This is the pin of a door hinge on an indoor steel box. The hinge is a row of twelve rolled sheet knuckles, six on the box and six on the door, 296.5 mm long from end to end. Their bores are 3.34 mm after painting and their outside is 5.9 mm. The axis is vertical. Beyond each end of the row, 6 mm is free before the level of the door's flange. The flange itself stops 3.6 mm to the side of the hinge's axis, so a straight 3 mm pin can be pushed in past it.

The door weighs 0.5 kg and may be tugged with 50 N. It must swing freely by hand for the life of the box, and the pin must never drop or creep out. It goes in after the parts are painted, so fitting it must not need heat or wet paint. 4,000 a year.

The load is small, so free running and staying in place decide the pin. A 3 mm wire of 304 stainless leaves 0.34 mm of play in the painted bores and needs no coat that could rub off.

It is straightened, cut and chamfered, then pushed through the whole row. Both ends are pinched flat afterwards. A headed pin would still need something at its other end.

The round length is 296.5 mm, the same as the row, and 2.5 mm beyond each end is flattened to 4.5 x 1.7 mm. That shape has the area of the round wire (7.0 against 7.1 mm²), so the metal only has to move sideways. At 4.5 mm the ends can't enter the 3.34 bore, yet they stay inside the knuckles' 5.9 outline. Each uses 2.5 of the 6 mm that are free.

The model, in CadQuery:

```python
"""Side pin."""

import cadquery as cq

H = 302
T = 1.2
R = 1.2
BEND = T + R
SPAN = H - 2 * BEND  # length of the side walls and their hinges
PIN_D = 3
KNUCKLE_GAP = 0.7
PINCH_L, PINCH_W, PINCH_T = 2.5, 4.5, 1.7  # its ends are pinched flat once it is in
SIDE_SPAN = SPAN - KNUCKLE_GAP
span = SIDE_SPAN

pinch = (
    cq.Workplane("XY")
    .workplane(offset=span / 2)
    .slot2D(PINCH_W, PINCH_T, 90)
    .extrude(PINCH_L)
)
pin = (
    cq.Workplane("XY")
    .cylinder(span, PIN_D / 2)
    .union(pinch)
    .union(pinch.mirror("XY"))
)

result = pin
```
